This link steers a robot's tipping lid. It swings through 118° about a fixed 12 mm axle and holds an 8 mm pin on the lid, 116.9 mm away. All positions are from the axle's centre, along the link.

Plain bushes are settled: two of 14 mm outside diameter, 9 mm long, at the axle; two of 10 mm, 7.5 mm long, at the pin. Each length includes a 1 mm flange. The axle's retaining rings leave 20.2 mm of width. At the pin, the link runs in a channel 21 mm wide, whose back lies 12 mm from the pin's axis.

With the lid fully out, another arm comes to 12 mm from the axle's centre. There the link also meets a 20 mm round buffer, 32 mm along. Drive and load together can then press sideways on the pin with 270 N. In normal work the link is pushed endwise with up to 550 N. We need 2,000 a year.

Sideways load at the buffer decides the section. The bending moment there is 270 × (116.9 - 32) = 22.9 N m. A bar 12 mm deep and 18 mm wide has a section modulus of 18 × 12²/6 = 432 mm³, so the stress is 53 MPa. Aluminium 6061-T6 yields at about 240 MPa. The 550 N endwise adds under 3 MPa.

The width follows from the bushes: 18 mm plus two 1 mm flanges is 20 mm, which fits both the axle's 20.2 mm and the 21 mm channel. The axle's eye has a radius of 10 mm, 2 mm clear of the passing arm. The pin's eye has a radius of 9 mm, 3 mm clear of the channel's back.

Fillets of R8 lead from both eyes into the straight bar, which is already straight where the buffer touches. The link is milled from flat bar in two set-ups and painted black. Both bores are H7 with 0.5 mm chamfers to lead the bushes in.

The model, in CadQuery:

```python
"""Guide link."""

import math
import cadquery as cq

BREAK = 0.5  # lead-in chamfers
GUIDE_PIVOT = (-102, 130)
GUIDE_PIN = (12, 156)
GUIDE_L = math.dist(GUIDE_PIVOT, GUIDE_PIN)
LINK_W = 18
EYE_R = 9
PIVOT_EYE_R = 10
GUIDE_WAIST = 12
LINK_FILLET = 8
PIN_D = 8
AXLE_D = 12
BUSHES = {8: (10, 7.5, 15), 12: (14, 9, 20)}
EYE_D, PIVOT_EYE_D = BUSHES[PIN_D][0], BUSHES[AXLE_D][0]


link = (
    cq.Workplane("XY")
    .box(GUIDE_L, GUIDE_WAIST, LINK_W, centered=(False, True, True))
    .union(cq.Workplane("XY").circle(PIVOT_EYE_R).extrude(LINK_W / 2, both=True))
    .union(cq.Workplane("XY").center(GUIDE_L, 0).circle(EYE_R).extrude(LINK_W / 2, both=True))
    .edges("|Z")
    .filter(lambda edge: abs(abs(edge.Center().y) - GUIDE_WAIST / 2) < 0.001)
    .fillet(LINK_FILLET)
)
for x, d in ((0, PIVOT_EYE_D), (GUIDE_L, EYE_D)):
    for side in (">Z", "<Z"):
        link = link.faces(side).workplane(origin=(x, 0, 0)).cskHole(d, d + 2 * BREAK, 90)  # H7

result = link
```
